- Movable jaw that locks a camera's dovetail plate in its saddle.
- Datum: the plate's centreline (x = 0) and the saddle's floor (z = 0).
- Plate edge: upright at x = 19 up to z = 1.5, then a 45° flank to x = 16.5 at z = 4, then upright again. The camera's base is at z = 10.
- The saddle has a wall behind the jaw, its face at x = 27.
- Two M3 screws come up through the saddle's floor at x = 23, 4 mm to each side of the jaw's middle. About 5 mm of each stands above the floor.
- It must hold a 2.1 kg camera through 2 g landings, and free it with a few turns of a key.
- The saddle is 51 mm long.
- 20 a year.

The screws pull downward, so the jaw has to turn that pull into pressure on the dovetail. I give it a 45° face that lies on the plate's flank, and a heel only 1.5 mm wide that stands on the floor against the back wall. From the heel the underside rises to 0.4 mm at the plate's side. As the screws tighten, the jaw rocks on its heel and bears down on the flank, never flat on the floor.

It also keeps 0.4 mm from the plate's upright neck, so only the flank touches. The jaw is 7 mm high, 3 mm under the camera, and 24 mm long, which is enough for both screws.

The section is constant, so it is milled on end from 6061-T6 and faced to length. The M3 threads run right through and use all the screw that stands above the floor.

CAD program (CadQuery, mm):

```python
"""Saddle jaw. From the saddle's floor; its screws draw it down on the dovetail."""

import cadquery as cq

SLED_W = 38
DOVETAIL = (1.5, 2.5)
JAW_L, JAW_H, JAW_BACK, JAW_HEEL, JAW_GAP, JAW_SCREWS = 24, 7, 27, 1.5, 0.4, [(23, -4), (23, 4)]  # it rocks on its heel
SLED_NECK = SLED_W / 2 - DOVETAIL[1]

bevel = sum(DOVETAIL)
jaw = (
    cq.Workplane("XZ")
    .polyline([
        (JAW_BACK - JAW_HEEL, 0),
        (JAW_BACK, 0),
        (JAW_BACK, JAW_H),
        (SLED_NECK + JAW_GAP, JAW_H),
        (SLED_NECK + JAW_GAP, bevel - JAW_GAP),
        (SLED_NECK + bevel - JAW_GAP, JAW_GAP),
    ])
    .close()
    .extrude(JAW_L / 2, both=True)
)
screws = cq.Workplane("XY").pushPoints(JAW_SCREWS).circle(1.5).extrude(JAW_H)  # M3

result = jaw.cut(screws)
```
